We need the pivot bracket that carries the foot of a rollator's folding cross brace on the side frame. Datum: the pivot axis, which runs fore and aft.

The side frame offers a flat 16 mm outboard of the axis, from 3 mm below it to 21 mm above. It has two M6 tapped holes, 27 mm apart fore and aft, 14 mm above the axis. The screws are button heads, 10.5 mm across, driven from inboard.

The pivot is a bolt with a 10 mm shoulder, 75 mm long. The brace's 24 mm tube takes one end of it; the bracket and two flanged bushes (12 mm outside, 12 long, flange 1 thick) share the rest and must turn freely.

A sitter puts up to 650 N down on the axis and 82 N m tilting it fore and aft. Wet pavements. 40,000 a year.

The tilting moment wants the longest bearing that the bolt allows: 75 less 24 for the tube, 2 for the bush flanges and 0.2 of play leaves 48.8 mm. The shape is the same all along, so it is a 6061-T6 extrusion, sawn, drilled and painted.

A 4 mm plate lies on the frame's flat. An 8 mm web carries an eye with 2.5 mm of wall round the bushes. The 82 N m twists the web, 48.8 x 8 mm, to about 88 MPa in shear, which T6 bears. The 650 N bends it only slightly.

The eye's top stays 8.5 mm above the axis. The screw heads start at 8.75 mm, so heads and key pass over it. The screw holes are 6.6 mm.

CAD program (CadQuery, mm):

```python
"""Bracket. The pivot axis runs along X at Y 33, Z 262; +Y is inboard and +Z is up."""

import cadquery as cq

HALF = 57
PAD_OUT = 17
FOOT_Y = 24
FOOT_Z = 262
ARM_D = 24
FOOT_BOLT = (10, 75, 8, 13, 16, 7)
PLAY = 0.2
BRACKET_T = 4
BRACKET_PITCH = 27
BRACKET_SCREW_Z = 276
BUSH_D = 12
BUSH_FLANGE = 1
BRACKET_L = FOOT_BOLT[1] - ARM_D - 2 * BUSH_FLANGE - PLAY


def make_profile(length):
    """From the side frame's flat inboard to the eye in which the brace's bolt turns."""
    front = PAD_OUT + BRACKET_T
    plate = (
        cq.Workplane("YZ")
        .polyline([(PAD_OUT, 257), (HALF - FOOT_Y, 257), (HALF - FOOT_Y, FOOT_Z + 3),
                   (front, FOOT_Z + 3), (front, 284), (PAD_OUT, 284)])
        .close()
        .extrude(length / 2, both=True)
        .edges(cq.NearestToPointSelector((0, front, FOOT_Z + 3))).fillet(2)
        .edges(cq.NearestToPointSelector((0, front, 284))).fillet(1.5)
        .edges("|X and <Y").fillet(1)
    )
    eye = cq.Workplane("YZ", origin=(0, HALF - FOOT_Y, FOOT_Z))
    return (
        plate
        .union(eye.circle(BUSH_D / 2 + 2.5).extrude(length / 2, both=True))
        .cut(eye.circle(BUSH_D / 2).extrude(length / 2, both=True))
    )


screws = (
    cq.Workplane("XZ", origin=(0, PAD_OUT, BRACKET_SCREW_Z))
    .pushPoints([(-BRACKET_PITCH / 2, 0), (BRACKET_PITCH / 2, 0)])
    .circle(3.3)
    .extrude(6, both=True)
)

result = make_profile(BRACKET_L).cut(screws)
```
